- Pulls a spring pack together in a robot's balancer, 1,000 a year.
- Datum: the end that seats in the piston. A 24 mm bolt comes through the piston and reaches 41 mm into the rod.
- The other end, 580 mm away, butts against the shank of an eye. An M24 stud, class 10.9, joins them and reaches 40 mm into the rod.
- Between them the rod slides 140 mm through a greased bronze bush and a wiper. The bush and the piston's socket will be bored to suit the rod, and the wiper bought to suit it; the cored nose of the housing passes 54 mm.
- With the rod fully in, 19 mm of the eye's end stays outside the wiper.
- Pull: 17 to 67 kN at every swing of the arm. The eye's joint is to be preloaded to 200 kN.
- Abrasive dust outside.

The surface has to slide past a wiper in abrasive dust, while both ends need deep threads. Hardened and chromed shafting gives both: a hard skin, and a soft core that can still be tapped. It comes ground, so only the ends need work: I saw it a little long and face both ends square, to 580 mm. A sawn face won't do under the eye, because the short stud stretches by less than 0.1 mm, and a rough or skew face would settle and lose the preload.

The 50.8 mm size passes the 54 mm nose and leaves a thick wall round an M24. That section is π/4 × (50.8² − 24²) = 1,570 mm², and 1,500 at the spanner's flats, so 67 kN makes 45 MPa. In the stud itself the preload is 200,000 / 353 = 567 MPa, well inside class 10.9, and three times the pull, so the joint stays shut. Each end has 48 mm of thread.

Tightening the eye needs a hold on the rod. Two flats, 46 mm across, take a spanner. They are 18 mm long, so they never enter the wiper.

The wiper is fitted over this end, and sharp edges would cut its lip. So the end has a 30° chamfer, 3 mm long, which narrows it to 47.3 mm, and the step at the inner end of each flat has a 0.5 mm round. The other edges under the lip are blunt, at over 140°, and are stoned smooth. The chamfer leaves 1,300 mm² under the eye, which the preload presses with 154 MPa; the soft core bears that easily.

The model, in CadQuery:

```python
"""Piston rod."""

import math
import cadquery as cq

RAMP = math.tan(math.radians(60))  # length of a 30 degree lead-in for an O-ring or a seal's lip, by its rise
DRILL_POINT = 0.3  # height of the 118 degree point, in diameters


def spun(points):
    """A profile in radius and z, revolved about z."""
    return cq.Workplane("XZ").polyline(points).close().revolve(360, (0, 0, 0), (0, 1, 0))


def tapped(d, engaged, pitch):
    """A tapped hole's drilled and threaded space, down from the origin."""
    thread = math.ceil(engaged + 2 * pitch)
    depth = math.ceil(thread + 2 * pitch)
    drill = d - pitch
    return spun([
        (0, -depth - DRILL_POINT * drill),
        (drill / 2, -depth),
        (drill / 2, -thread),
        (d / 2, -thread),
        (d / 2, 2),
        (0, 2),
    ])


ROD_D = 50.8
PISTON_X = -65
ROD_END = 515
ROD_LENGTH = ROD_END - PISTON_X
ROD_FLATS, ROD_FLATS_L = 46, 18  # for the spanner that preloads the eye's stud to 200 kN
ROD_CHAMFER_L, STEP_ROUND = 3, 0.5  # they spare the wiper's lip, which goes on over the flats; the blunter edges are stoned smooth

blank = spun([
    (0, 0),
    (ROD_D / 2, 0),
    (ROD_D / 2, ROD_LENGTH - ROD_CHAMFER_L),
    (ROD_D / 2 - ROD_CHAMFER_L / RAMP, ROD_LENGTH),
    (0, ROD_LENGTH),
])

# What the flats leave standing: its rounded rim makes their steps, and it is 0.01 larger than the rod, so that the round cuts the rod's surface cleanly
STEP_R, STEP_Z = ROD_D / 2 + 0.01, ROD_LENGTH - ROD_FLATS_L + STEP_ROUND
kept = cq.Workplane("XY").circle(STEP_R).extrude(STEP_Z).faces(">Z").edges().fillet(STEP_ROUND)

flat = (
    cq.Workplane("XY")
    .box(ROD_D - ROD_FLATS / 2, 2 * ROD_D, ROD_FLATS_L + 2, centered=(False, True, False))
    .translate((ROD_FLATS / 2, 0, ROD_LENGTH - ROD_FLATS_L - 1))
    .cut(kept)
)

end = tapped(24, 42, 3)

result = (
    blank
    .cut(flat)
    .cut(flat.rotate((0, 0, 0), (0, 0, 1), 180))
    .cut(end.rotate((0, 0, 0), (1, 0, 0), 180))
    .cut(end.translate((0, 0, ROD_LENGTH)))
)
```
